To change a lamp, users of a spectrophotometer lift off this cover at its right rear. In mm: x from the middle, y from the front, z from the bench.
- Right shell: its opening starts at y 301 and z 82. The outside continues the shell's: x 225 at z 39, leaning in by 0.7°, back to y 501.
- Retaining screw: M4 along x at y 401, z 88, head 8 across, in a seat at x 221.4. Once it is loosened, the cover must lift straight up.
- Top piece: joined at x 165 by two 2.9 mm screws along x, at y 335 and 465, 16 below the seam.
- Heat liner: a sheet bent into a wall and a roof, the wall's outer face at x 200, carried by 2.9 mm screws at y 320 and 480, z 100 and 160.
- Let in about 10 m³/h of cooling air, but no fingers; splashes should run out again.
- Yearly number: 3,000.

One loosened screw has to free the cover. The screw therefore sits in a 4.6 mm slot that is open at the bottom edge, and the cover lifts off while the screw stays in the shell. A recess 11 mm wide takes the 8 mm head.

The cover is a 3 mm moulding in PC-ABS V0, drawn from the mould sideways. Its bosses and air slots all lie along that direction.

Twelve slots let in the air. Each narrows from 88 x 4.2 mm outside to about 86 x 1.8 mm inside, so that it leaves the mould and keeps fingers out. Together they open about 1,800 mm², and 10 m³/h passes at 10 / 3,600 / 0.0018 = 1.5 m/s. The floor of each slot rises inward at about 37°, so a splash runs back out.

Four bosses hold the heat liner a little over 20 mm from the wall. Cooling air fills that gap and keeps the lamps' heat off the plastic.

The part in CadQuery (millimetres):

```python
"""Lamp cover."""

import math
import cadquery as cq

HALF_W, DEPTH, WALL, DRAFT = 225, 501, 3, 0.6
RIGHT = 165
RIM_Z = 39
ARCH_Y = (-25, 50, 125, 200, 300, 400, 510)  # each row below is an x, then the heights at these depths
EDGE = (146, 181, 209, 223, 228.5, 229.5, 225)  # the seam with the top piece, heights only
SHOULDER = [(164, *EDGE), (180, 131, 166, 193, 206, 213, 217, 216), (203, 115, 148, 176, 191, 200, 206, 207), (227, 100, 131, 160, 176, 188, 196, 199)]
SIDE_LEAN = 0.7
HATCH_Y = 301
HATCH_Z = 82
LOUVRES, LOUVRE_AT, LOUVRE_L, LOUVRE_PITCH = 12, (396, 104), 88, 5.7  # the slots narrow inward to leave the mould
HATCH_SCREW = (401, 88)
PILOT = 2.3
BOSS = 6.5
TABS = (335, 465)
TAB_DROP = 16


def tan(angle):
    return math.tan(math.radians(angle))


LINER_X = 200
LINER_SCREWS = [(y, z) for y in (320, 480) for z in (100, 160)]


def peg(at, d, length, draft):
    """A round boss or hole along +X that narrows along its way by the draft."""
    cone = cq.Solid.makeCone(d / 2, d / 2 - length * tan(draft), length, cq.Vector(*at), cq.Vector(1, 0, 0))
    return cq.Workplane(obj=cone)


def skin(rows, drop=0, to=0):
    """All between the arched surface through the rows and the height `to`."""
    wires = []
    for x, *heights in rows:
        arch = [(y, z - drop) for y, z in zip(ARCH_Y, heights)]
        wires.append(
            cq.Workplane("YZ", origin=(x, 0, 0))
            .spline(arch, parameters=list(ARCH_Y))
            .lineTo(ARCH_Y[-1], to)
            .lineTo(ARCH_Y[0], to)
            .close()
            .val()
        )
    return cq.Workplane(obj=cq.Solid.makeLoft(wires))


def tab_z(y):
    arch = cq.Edge.makeSpline([cq.Vector(0, v, z) for v, z in zip(ARCH_Y, EDGE)], parameters=list(ARCH_Y))
    return arch.positionAt(y, mode="parameter").z - TAB_DROP


def side_x(z):
    return HALF_W - (z - RIM_Z) * tan(SIDE_LEAN)


def flank(inset):
    """The body of the instrument's right side around the cover"""
    low, high = RIM_Z - 15, RIM_Z + 205
    body = (
        cq.Workplane("XZ", origin=(0, DEPTH + 4, 0))
        .polyline([(150, low), (side_x(low) - inset, low), (side_x(high) - inset, high), (150, high)])
        .close()
        .extrude(255)
        .intersect(skin(SHOULDER, inset * 1.3))
    )
    if not inset:
        # the long edge between the side and the shoulder
        body = body.edges().filter(lambda e: e.Center().x > 210 and e.Center().z > 150).fillet(3)
    return body


def side_zone(y, z):
    """What lies within the limits y and z, with draft toward the outside."""
    return (
        cq.Workplane("YZ", origin=(RIGHT + 0.5, sum(y) / 2, sum(z) / 2))
        .rect(y[1] - y[0], z[1] - z[0])
        .workplane(offset=62)
        .rect(y[1] - y[0] - 1.3, z[1] - z[0])
        .loft(ruled=True)
    )


def keyhole(points, radius):
    """A profile with its two upper corners rounded."""
    return cq.Sketch().polygon([*points, points[0]]).vertices(">Y").fillet(radius)


HATCH_SEAT = cq.Plane(
    origin=(side_x(HATCH_SCREW[1]) - WALL, *HATCH_SCREW),
    xDir=(0, 1, 0),
    normal=(1, 0, tan(SIDE_LEAN)),
)

cover = flank(0).cut(flank(WALL)).intersect(side_zone((HATCH_Y, DEPTH), (HATCH_Z, 260)))

for y in TABS:
    at = (RIGHT, y, tab_z(y))
    cover = cover.union(peg(at, BOSS, 30, -1).intersect(flank(WALL / 2)))
    cover = cover.cut(peg(at, PILOT, 8.5, 0.5))
    cover = cover.cut(peg(at, PILOT, 22, 0.5).intersect(flank(WALL - 0.5)))

for k in range(LOUVRES):
    z = LOUVRE_AT[1] + k * LOUVRE_PITCH
    louvre = (
        cq.Workplane("YZ", origin=(side_x(z) + 0.2, LOUVRE_AT[0], z))
        .rect(LOUVRE_L, 4.4)
        .workplane(offset=-WALL - 0.4)
        .center(0, 1.2)
        .rect(LOUVRE_L - 2, 1.6)
        .loft(ruled=True)
    )
    cover = cover.cut(louvre)

for y, z in LINER_SCREWS:
    reach = side_x(z) - LINER_X - WALL
    cover = cover.union(peg((LINER_X, y, z), BOSS, reach + 1, -DRAFT))
    cover = cover.cut(peg((LINER_X, y, z), PILOT, reach + 0.5, 0.5))

head = (
    cq.Workplane(HATCH_SEAT)
    .workplane(offset=WALL - 1.2)
    .placeSketch(keyhole([(-5.5, -9), (5.5, -9), (5.4, 5.4), (-5.4, 5.4)], 5.3))
    .extrude(2, taper=-8)
)
slot = (
    cq.Workplane(HATCH_SEAT)
    .workplane(offset=-1)
    .placeSketch(keyhole([(-2.3, -9), (2.3, -9), (2.3, 2.3), (-2.3, 2.3)], 2.2))
    .extrude(4)
)

result = cover.cut(head).cut(slot)
```
